A robot's main cable sleeve, 40 mm thick, leaves the turret low down at the side, where people and trolleys pass. Design the guard that keeps knocks from the side and falling objects off it.

The guard fixes to a flat vertical face with two M8 threads, one 20 mm above the other. Take the lower thread as datum. The face ends 18 mm forward of it and 40 mm above it; the space behind is open over that top edge. The sleeve curves out from behind: its centre lies 12 mm above the datum, 45 mm behind the plane of the face at 133 mm forward, and 40 mm behind it from 168 mm on. A ledge on the turret lies 30 mm below the datum.

The free end must take a push of 300 N toward the turret. Indoors, oily dust. We need 800 a year.

The sleeve needs cover from the side and from above, but there is a fixing at one end only. One piece of 6 mm DD11 sheet, laser cut and bent once, can do both without a weld. DD11 is hot rolled; cold-rolled DC01 normally stops at 3 mm.

The plate reaches 156 mm forward of the screws. A 300 N push there acts 138 mm beyond the end of the seat: 41 N m on a section 68 mm high and 6 mm thick, or about 101 MPa even without the lip's help. Half the thickness would give four times that and bend for good.

The top edge rises toward the front, and a lip is folded back along it. It reaches 90 mm behind the plate, which covers the sleeve's full width from about 100 mm forward to the lip's end. It also stiffens the cantilever. A lip of 46 mm, just past the sleeve's centreline where the lip ends, would be too short to keep falling objects off: the sleeve's far side lies 65 mm behind the plate there, 19 mm past such a lip, and deeper still toward the screws. Less than about 100 mm forward, the sleeve runs deeper than 90 mm, back over the turret, and its far side is not covered from above. The bend has a 6 mm inside radius, equal to the thickness. The bottom edge stays about 18 mm clear of the ledge, so dirt falls through. The two 9 mm holes leave some play for fitting. The part is tumbled to take off the laser's edge, then painted. Tumbling does not blunt the corners of the free end, which would be sharp points where people pass, so the plate's lower front corner and the lip's front corner are rounded to 10 mm.

The part in CadQuery (millimetres):

```python
"""Cable guard. Flat on z = 0, the plane of the turret's face, with its lip folded down along the slanted top edge.
Forward is -x and up is +y; the lower thread, the brief's datum, is at (-22, 418)."""

from math import sqrt
import cadquery as cq

t = 6
r = 6  # inside the bend
outline = [(-181, 413), (-10, 406), (-10, 467), (-155, 507)]
lip_depth = 96
corner = 10
screws = [(-22, 418), (-22, 438)]

plate = (
    cq.Workplane("XY")
    .polyline(outline).close()
    .extrude(t)
    .edges("|Z").edges("<X").fillet(corner)  # the lower front corner, where people pass
    .cut(cq.Workplane("XY").pushPoints(screws).circle(4.5).extrude(t))
)

# The lip's section, square to the slanted edge: x points out from the plate, y is up
a, b = cq.Vector(*outline[2]), cq.Vector(*outline[3])
along = (b - a).normalized()
section = cq.Plane(origin=b.toTuple(), xDir=(along.y, -along.x, 0), normal=(-along.x, -along.y, 0))
outer = r + t
s = sqrt(0.5)
lip = (
    cq.Workplane(section)
    .moveTo(-1, 0)
    .lineTo(0, 0)
    .threePointArc((r * s, r * s - r), (r, -r))
    .lineTo(r, t - lip_depth)
    .lineTo(outer, t - lip_depth)
    .lineTo(outer, -r)
    .threePointArc((outer * s, outer * s - r), (0, t))
    .lineTo(-1, t)
    .close()
    .extrude((b - a).Length)
)

guard = plate.union(lip)
guard = guard.faces("<Z").edges("<X").fillet(corner)  # the lip's front corner

result = guard
```
